At the end of each arm of our serving robot, a steel tube has to turn into a level seat for the tray's hand plate. This is the piece in between, 300 a year.

The tube has a bore of 21 mm and rises at 21 degrees. Call the point where its axis reaches the seat's mid-height the wrist; the tube stops 29 mm before it. The piece is welded into the tube.

The hand plate is pulled down through a 3 mm pad by two M5 screws, 17 and 35 mm ahead of the wrist. About 8 mm of each screw is left below the pad. The surrounding hand is hollow up to 57 mm ahead of the wrist.

The upper tray carries 150 N, and the lower one, which hangs from its frame, 75 N. In the worst case all 225 N rests on one hand, 115 mm ahead of the wrist. Guests may also lean on the tray.

A strip with one bend does it. I use 7.94 mm plate, because that holds the full 8 mm of M5 thread without nuts in the closed hand. At that thickness a 21 mm bore takes a strip 19.3 mm wide, 20.9 mm over its corners.

One leg reaches 62 mm back from the wrist, so about 33 mm of it lies inside the tube for the weld. The level part is 46 mm long and ends inside the hand. Between them is the 21 degree bend, with an 8 mm inside radius.

The highest stress is where the strip enters the tube. There 225 N x 142 mm gives about 158 MPa. S355 leaves a factor of 2.2 for people who lean on the tray. The strip is laser-cut, bent, tapped, and coated after welding with its threads plugged.

The part in CadQuery (millimetres):

```python
"""Palm bracket. Welded into the arm tube's end. Drawn about the wrist; x runs to the finger tips."""

import math
import cadquery as cq

STOUT = 7.94
FORE_RISE = 21
PALM_STRIP = 19.3
PALM_LEG = 62
PALM_FLAT = 46
PALM_SCREWS = (17, 35)
BEND = 8  # inside radius


def polar(r, angle):
    return r * math.cos(math.radians(angle)), r * math.sin(math.radians(angle))


leg, under = polar(PALM_LEG, 180 + FORE_RISE), polar(STOUT / 2, FORE_RISE - 90)
knee = (STOUT / 2 * math.tan(math.radians(FORE_RISE / 2)), -STOUT / 2)

bracket = (
    cq.Workplane("XZ")
    .polyline([
        (leg[0] + under[0], leg[1] + under[1]),
        knee,
        (PALM_FLAT, -STOUT / 2),
        (PALM_FLAT, STOUT / 2),
        (-knee[0], -knee[1]),
        (leg[0] - under[0], leg[1] - under[1]),
    ])
    .close()
    .extrude(PALM_STRIP / 2, both=True)
    .edges(cq.selectors.NearestToPointSelector((knee[0], 0, knee[1])))
    .fillet(BEND)
    .edges(cq.selectors.NearestToPointSelector((-knee[0], 0, -knee[1])))
    .fillet(BEND + STOUT)
)

screws = (
    cq.Workplane("XY")
    .pushPoints([(x, 0) for x in PALM_SCREWS])
    .circle(5 / 2)
    .extrude(STOUT, both=True)
)

result = bracket.cut(screws)
```
